This part carries four finger drives, a thumb support and a control box on the back of a hand. The datum lies on the line of this part's own crest, on its upper face, 2.5 mm ahead of the crest's front edge: x to the wrist, y to the little finger, z up. The drives' flat feet lie parallel to x, with origins at (−2.6, −20, 0.6), (−0.5, 5, 2.6), (5.2, 29.5, −1.0) and (12.2, 53.5, −10.1). From its origin each foot spans x 4.5 to 63.6 and y −6 to 11, with M3 threads at (11.3, −1.5) and (46, 2.5) and a 10.2 × 13.6 mm socket at (23, 2.5). The box's tongue, 33 mm wide, takes M3 screws at (84.2, ±8) on z 3. The thumb support takes two at x 59.5 and 79.5, 17.5° and 16.5° toward the thumb. The padded hand fits an arch of 119 mm radius, whose crest lies 3 mm below the datum. A 25 mm strap pulls each side with 42 N, at worst 80 N. The drives run warm; 20 are needed a year.

Four seats at different heights on one arch, at 20 a year, suit filament printing. PETG stands the drives' warmth. The shell is 3 mm thick, with an underside of 119 mm radius, smooth for the padding between thicker rims. What else stiffens it stands on top: a pocketed pedestal under each foot, and a deck for the tongue. A key 1.5 mm high on each pedestal locates its drive, so the countersunk screws from below only clamp.

It is printed standing on its rear edge, which makes both faces of the arch smooth. The strap bars then bend across the layers, so they are thickened to 4.4 mm and rounded. Over the longer slot, 31.5 mm, 80 N give 80 × 31.5 / 8 = 315 N mm. On 21 mm³ that is 15 MPa, against about 17 across the layers. The margin is thin, and needs a pull test. The slots are longer than the strap is wide, and round-edged where it turns.

The model, in build123d:

```python
"""Dorsal plate. Its underside is one smooth arch, which the liner covers, but for the thicker strap bars and the rim round the inserts; all else that stiffens it stands on top.

The crest, and with it the brief's datum, lies at y = 22 here: each y is 22 more than in the brief."""

from build123d import *

EDGE = 0.3                      # chamfer on printed edges
TILT = 4                        # the plate, and with it a housing's foot, slopes down to the wrist
FOOT = Pos(0, 0, 20.4) * Rot(0, TILT, 0)
HOUSING_NEAR = -6
HOUSING_FAR = 11
FIT = 0.2                       # between printed faces that slide together
MOUNTS = [(11.3, -1.5, 3), (46, 2.5, 4.4)]      # screws from below, on the foot: x, y and grip; the rear one ends 0.6 under the servo
KEY = (23, 2.5, 10, 13.4, 1.5)          # locating key, on the foot: x, y, length, width, height
INSERT_D = 4
SCREW_HOLE = 3.4
FINGERS = {"index": ((-2.5, 2, 58.2), 1), "middle": ((-0.3, 27, 60), 1.5), "ring": ((5.1, 51.5, 56), 4), "little": ((11.5, 75.5, 46.5), 24.8)}
PLATE = Pos(0, 0, 77.8) * Rot(0, TILT, 0)
ARCH_Y, ARCH_R, PLATE_T = 22, 122, 3
ARCH_Z = -ARCH_R
RIM_T = 4.4                     # of the strap bars and round the inserts; thickened underneath
ARCH_MID, RIM_MID = ARCH_R - PLATE_T / 2, ARCH_R - RIM_T / 2
THICK = (54, -14)               # from that x to the rear, and from the near edge to that angle
DECK = (56, 36, 3)              # carries the box's tongue: its front, width, and height above the crest
PEDESTAL_X, PEDESTAL_POCKETS = (4.5, 63.6), [(30, 41.5), (50.5, 61.8)]     # along a housing's foot
PLATE_EDGES = (-20.8, 37.2)
STRAP_BAR, STRAP_SLOT = 1.9, 3  # degrees of arch
STRAP_SLOTS = ((10.5, 42), (26.5, 52.5))        # near and far, along x, each behind a bridge 10 wide
PLATE_REAR, PLATE_CORNER = 88.5, 5
PLATE_PLAN = [(0, -25), (PLATE_REAR, -25), (PLATE_REAR, 50), (76, 98), (16.7, 98), (16.7, 66), (8, 44), (0, 12)]
TAB_SCREWS = ((59.5, -17.5), (79.5, -16.5))
SEAT_T = MOUNTS[1][2]           # the rear screw's grip; the clearance holes are 1 longer
ON_DECK = Pos(89.2, ARCH_Y, DECK[2])
TONGUE_SCREWS = [(-5, -8), (-5, 8)]
UP = (Align.CENTER, Align.CENTER, Align.MIN)
DOWN = (Align.CENTER, Align.CENTER, Align.MAX)


def polar(radius, angle):
    return Vector(radius, 0).rotate(Axis.Z, angle)


def on_arch(angle, radius=ARCH_MID):
    """A point (y, z) of the plate's cross-section."""
    return Vector(ARCH_Y, ARCH_Z) + polar(radius, 90 - angle)


def arch_place(x, angle, radius):
    """A place on the arch, with z pointing out of it."""
    return Pos(x, ARCH_Y, ARCH_Z) * Rot(-angle, 0, 0) * Pos(0, 0, radius)


def arch_band(edges, inner, outer):
    """A piece of the arch's cross-section, with square ends."""
    with BuildSketch() as band:
        with BuildLine():
            arcs = [CenterArc((ARCH_Y, ARCH_Z), r, 90 - edges[1], edges[1] - edges[0]) for r in (inner, outer)]
            for end in (0, 1):
                Line(arcs[0] @ end, arcs[1] @ end)
        make_face()
    return band.sketch


def module_key():
    with BuildPart() as key:
        with BuildSketch():
            with Locations(KEY[:2]):
                RectangleRounded(KEY[2], KEY[3], 1.5)
        extrude(amount=KEY[4])
        chamfer(key.faces().sort_by(Axis.Z)[-1].edges(), EDGE)
    return key.part


def mount_holes():
    """Countersunk from below for ISO 10642 M3, with a well down to the plate's underside."""
    with BuildPart() as holes:
        with Locations(*[(x, y, -grip) for x, y, grip in MOUNTS]):
            Cylinder(SCREW_HOLE / 2, SEAT_T + 1, align=UP)
            Cone(3.36, SCREW_HOLE / 2, 3.36 - SCREW_HOLE / 2, align=UP)
            Cylinder(3.36, 20, align=DOWN)
    return holes.part


def under_arch(radius, length=220):
    return Pos(0, ARCH_Y, ARCH_Z) * Rot(0, 90, 0) * Cylinder(radius, length, mode=Mode.PRIVATE)


def strap_bars():
    """For each side of the plate: the angles of the round edges, from the plate's edge inward."""
    return [(edge, edge + way * STRAP_BAR, edge + way * (STRAP_BAR + STRAP_SLOT)) for edge, way in zip(PLATE_EDGES, (1, -1))]


def plate_plan(lap=0.0):
    with BuildSketch() as plan:
        Polygon(*PLATE_PLAN, align=None)
        fillet(plan.vertices(), PLATE_CORNER)
        if lap:
            offset(amount=lap)
    return plan.sketch


feet = [PLATE.inverse() * Pos(centre) * FOOT for centre, _ in FINGERS.values()]
middle, width = (HOUSING_NEAR + HOUSING_FAR) / 2, HOUSING_FAR - HOUSING_NEAR
with BuildPart() as plate:
    with BuildSketch(Plane.YZ):
        add(arch_band(PLATE_EDGES, ARCH_R - PLATE_T, ARCH_R))
        for edge, bar, _ in strap_bars():
            add(arch_band(sorted((edge, bar)), ARCH_R - RIM_T, ARCH_R))
            with Locations(on_arch(edge, RIM_MID), on_arch(bar, RIM_MID)):
                Circle(RIM_T / 2)
    extrude(amount=100, both=True)
    extrude(Plane.YZ.offset(THICK[0]) * arch_band((PLATE_EDGES[0], THICK[1]), ARCH_R - RIM_T, ARCH_MID), amount=50, dir=(1, 0, 0))
    # slots for 25 mm hook-and-loop strap, with round edges
    for (_, bar, rim), (start, end) in zip(strap_bars(), STRAP_SLOTS):
        with BuildSketch(Plane.YZ.offset(start)):
            add(arch_band(sorted((bar, rim)), ARCH_R - RIM_T - 1, ARCH_R + 1))
            with Locations(on_arch(bar, RIM_MID)):
                Circle(RIM_T / 2, mode=Mode.SUBTRACT)
            with Locations(on_arch(rim)):
                Circle(PLATE_T / 2, mode=Mode.SUBTRACT)
        extrude(amount=end - start, mode=Mode.SUBTRACT)
    # a pedestal for each finger module, and the deck for the box's tongue
    with BuildPart():
        with BuildSketch(*feet):
            with Locations((sum(PEDESTAL_X) / 2, middle)):
                RectangleRounded(PEDESTAL_X[1] - PEDESTAL_X[0], width, 1.2)
        extrude(amount=-20)
        with Locations((DECK[0], ARCH_Y, DECK[2])):
            Box(PLATE_REAR, DECK[1], 2 * DECK[2], align=(Align.MIN, Align.CENTER, Align.MAX))
        add(under_arch(ARCH_MID, 400), mode=Mode.SUBTRACT)
    with Locations(*[foot * Pos(0, middle) for foot in feet]):
        Box(PEDESTAL_X[1] + 2 * FIT, width + 2 * FIT, 10, align=(Align.MIN, Align.CENTER, Align.MIN), mode=Mode.SUBTRACT)
    with Locations(*feet):
        add(module_key())
    extrude(plate_plan(), amount=ARCH_R, both=True, mode=Mode.INTERSECT)
    with BuildPart(mode=Mode.SUBTRACT):     # the pedestals are hollow under their housings
        with BuildSketch(*feet):
            for start, end in PEDESTAL_POCKETS:
                with Locations(((start + end) / 2, middle)):
                    RectangleRounded(end - start, KEY[3], 1.5)
        extrude(amount=-20)
        add(under_arch(ARCH_R), mode=Mode.SUBTRACT)
    with Locations(*feet):
        add(mount_holes(), mode=Mode.SUBTRACT)
    with Locations(*[ON_DECK * Pos(x, y) for x, y in TONGUE_SCREWS], *[arch_place(*spot, ARCH_R) for spot in TAB_SCREWS]):
        Hole(INSERT_D / 2, 10)

result = plate.part
```
